One design must carry either motor of an underwater thruster pair. Datum: motor axis z, rear face z = 0, bracket below. The motor has a 14 mm spigot, 2 mm long, and four M3 threads on a 21 mm circle, at 30, 90, 210 and 270 degrees from +x on one side and 90, 150, 270 and 330 on the other.

A base plate meets y = −35.5: M3 screws at (x, z) (−14, −10.5), (4, −10.5), (−5, −16) and again 20.5 mm lower, dowel at (−5, −32.5). A tab rests at z = −7, screws at x ±5, y −24. A duct stay meets y = 38.5 at x = 0: screws at z −8.5 and −17, dowels at −3 and −23; dowels are 3 mm. An 11 mm collar turns down to z = −10.2; its set screw, at −6.7, needs a key from the side. Thrust is 88 N down or 59 N up. Salt water; 1,000 a year.

Four seats, parallel or at right angles, must hold their places to each other, which suits milling from solid 6061-T6, anodised. A welded or folded bracket could distort and set the duct off the motor's axis.

The motor sits on a 32 mm boss with six holes at 60 degrees. Either motor finds its four among them, so no mirrored bracket is needed. The boss is a cup, open below, with a 3.5 mm floor: collar and screw heads fit inside, and a 5 mm cross hole admits the key from either side.

A 4.5 mm shelf takes the tab and joins the boss to an 8 mm foot. A 22 × 9 mm window leaves two strips of the foot, together 4.5 mm wide. This is the weakest section: 88 × 31.5 / (4.5 × 8² / 6) = 58 MPa without help from the base plate, well within the alloy's strength.

On the other side a 9 mm wide arm ends in a 6 mm lip for the stay. Dowel holes are 0.01 mm under size, so the pins press in and stay put.

The model, in CadQuery:

```python
"""Motor bracket. A bridge from the base plate to the stay, with the motor on the boss between them"""

from math import cos, hypot, radians, sin
import cadquery as cq

PAD_REACH = 38.5  # thrust axis to the duct's pads, on which tie plate and stay lie
MOTOR_AT = 56
M3 = 3
M3_PITCH = 0.5
M3_CLEAR = 3.4
M3_THREAD, M3_DRILLED = 5.8, 6.6  # depths of a blind M3 hole
PIN_PRESS = 0.01
LEAD_IN = 0.5
BREAK = 0.3
SHEET, BEND_R = 3, 3
BEND_AT = 55  # the tabs start to bend back here
TAB_UNDER = BEND_AT - BEND_R - SHEET
TAB_SCREW_X, TAB_SCREW_Y = 5, 24  # from the thrust axis
TAB_HALF = 9
GROUP_X = -5  # one bracket serves both sides, so both hole groups stand to the left of their axes
GROUP_HALF, GROUP_DIP = 9, 5.5
WING_SCREWS_AT = 45.5
WING_SPARES_AT = 25
WING_DOWEL_AT = 23.5
DOWEL_D = 3
STAY_FROM = 29
STAY_SCREWS_AT = (39, 47.5)
STAY_DOWELS_AT = (33, 53)
BOSS_D, BOSS_H, SHELF_T = 32, MOTOR_AT - TAB_UNDER, 4.5
BOSS_ROOM, BOSS_T = 28, 3.5  # the boss is a cup, open below, round the collar and the motor screws' heads
FOOT_Y, FOOT_T, FOOT_END_AT, FOOT_FILLET = SHEET - PAD_REACH, 8, 15.5, 3
FOOT_LEFT, SHELF_BLEND = -17.5, 8
FOOT_WINDOW, FOOT_WINDOW_AT, FOOT_WINDOW_R = (22, 9), 31.8, 3.5
ARM_HALF, LIP_T = 4.5, 6  # an arm runs back to a lip, which is the stay's seat
LIP_THREAD, LIP_DRILLED, DOWEL_DRILL = 7.2, 8, 2.8  # depths of the holes in lip and arm, and the drill's diameter for the dowels
KEY_HOLE = 5  # a key reaches the collar's set screw from either side, so the rotor comes out with the stator in place
MOTOR_PCD = 21
LEAD_TURN = 30  # each lead leaves inboard, turned so far toward the plate
MOTOR_TURNS = (-LEAD_TURN, 180 + LEAD_TURN)
SPIGOT_D, SPIGOT_H = 14, 2
BUSH_T = 1
END_PLAY = 0.2
COLLAR_L = 7
COLLAR_AT = -SPIGOT_H - BUSH_T - END_PLAY - COLLAR_L
GROOVE_AT = COLLAR_AT + COLLAR_L / 2


def polar(radius, angle):
    return radius * cos(radians(angle)), radius * sin(radians(angle))


def wing_group(x, height):
    return [(x + GROUP_X - GROUP_HALF, height), (x + GROUP_X, height - GROUP_DIP), (x + GROUP_X + GROUP_HALF, height)]


TAB_SCREWS = [(x, -TAB_SCREW_Y) for x in (-TAB_SCREW_X, TAB_SCREW_X)]
BOSS_HOLES = [polar(MOTOR_PCD / 2, MOTOR_TURNS[0] + 60 * k) for k in range(6)]  # either motor takes four of them


def bracket_blank(length):
    """Foot and shelf in front of the boss, the arm behind it."""
    foot = (
        cq.Workplane("XY")
        .polyline([(FOOT_LEFT, FOOT_Y), (TAB_HALF, FOOT_Y), (TAB_HALF, 0), (-ARM_HALF, 0), (FOOT_LEFT, FOOT_Y + FOOT_T + 2 * FOOT_FILLET)])
        .close()
        .extrude(length)
        .edges("|Z and <X").edges(">Y").fillet(FOOT_FILLET)
        .edges("|Z and <Y").fillet(1)
    )
    arm = (
        cq.Workplane("XY")
        .center(0, PAD_REACH / 2)
        .rect(2 * ARM_HALF, PAD_REACH)
        .extrude(length)
        .edges("|Z and >Y").fillet(LEAD_IN)
    )
    boss = cq.Workplane("XY").circle(BOSS_D / 2).extrude(length)
    return (
        boss.union(foot)
        .union(arm)
        .edges("|Z")
        .filter(lambda e: abs(hypot(e.Center().x, e.Center().y) - BOSS_D / 2) < 0.01 and abs(e.Center().y) > 1)
        .fillet(SHELF_BLEND)
    )


under, end, lip_end, lip = -BOSS_H - SHELF_T, FOOT_END_AT - MOTOR_AT, STAY_FROM - MOTOR_AT, PAD_REACH - LIP_T

# the shelf for the tie plate's tab
tab_room = (
    cq.Workplane("XY")
    .center(0, -PAD_REACH / 2)
    .rect(2 * PAD_REACH, PAD_REACH)
    .extrude(-BOSS_H)
    .cut(cq.Workplane("XY").circle(BOSS_D / 2).extrude(-BOSS_H))
)
bridge_room = (
    cq.Workplane("YZ")
    .polyline([(FOOT_Y + FOOT_T, end - 1), (PAD_REACH + 1, end - 1), (PAD_REACH + 1, lip_end), (lip, lip_end), (lip, under),
               (FOOT_Y + FOOT_T, under)])
    .close()
    .extrude(BOSS_D, both=True)
    .edges("|X and >Z").fillet(FOOT_FILLET)
)
boss_room = cq.Workplane("XY", origin=(0, 0, -BOSS_T)).circle(BOSS_ROOM / 2).extrude(-BOSS_H - SHELF_T)
key_hole = cq.Workplane("YZ").center(0, GROOVE_AT).circle(KEY_HOLE / 2).extrude(BOSS_D, both=True)

bracket = bracket_blank(end).cut(tab_room).cut(bridge_room).cut(boss_room).cut(key_hole)

bracket = (
    bracket.copyWorkplane(cq.Workplane("XY"))
    .pushPoints([(0, 0)])
    .cskHole(SPIGOT_D, SPIGOT_D + 2 * BREAK, 90, BOSS_T)
    .pushPoints(BOSS_HOLES)
    .hole(M3_CLEAR, BOSS_T)
    .pushPoints(TAB_SCREWS)
    .hole(M3, BOSS_H + SHELF_T)
)

foot_window = cq.Sketch().rect(*FOOT_WINDOW).vertices().fillet(FOOT_WINDOW_R)
bracket = (
    bracket.copyWorkplane(cq.Workplane("XZ", origin=(0, FOOT_Y, 0)))
    .pushPoints(wing_group(0, WING_SCREWS_AT - MOTOR_AT) + wing_group(0, WING_SPARES_AT - MOTOR_AT))
    .cboreHole(M3 - M3_PITCH, M3, M3_THREAD, M3_DRILLED)
    .pushPoints([(GROUP_X, WING_DOWEL_AT - MOTOR_AT)])
    .cskHole(DOWEL_D - PIN_PRESS, DOWEL_D + 2 * BREAK, 90, FOOT_T)
    .copyWorkplane(cq.Workplane("XZ", origin=((FOOT_LEFT + TAB_HALF) / 2, FOOT_Y, FOOT_WINDOW_AT - MOTOR_AT)))
    .placeSketch(foot_window)
    .cutBlind(-FOOT_T)
)

stay_dowels = [(height - MOTOR_AT, 0) for height in STAY_DOWELS_AT]
bracket = (
    bracket.copyWorkplane(cq.Workplane("ZX", origin=(0, PAD_REACH, 0)))
    .pushPoints([(height - MOTOR_AT, 0) for height in STAY_SCREWS_AT])
    .cboreHole(M3 - M3_PITCH, M3, LIP_THREAD, LIP_DRILLED)
    .pushPoints(stay_dowels)
    .cskHole(DOWEL_D - PIN_PRESS, DOWEL_D + 2 * BREAK, 90, LIP_THREAD)
    .pushPoints(stay_dowels)
    .hole(DOWEL_DRILL, LIP_DRILLED)
)

result = bracket
```
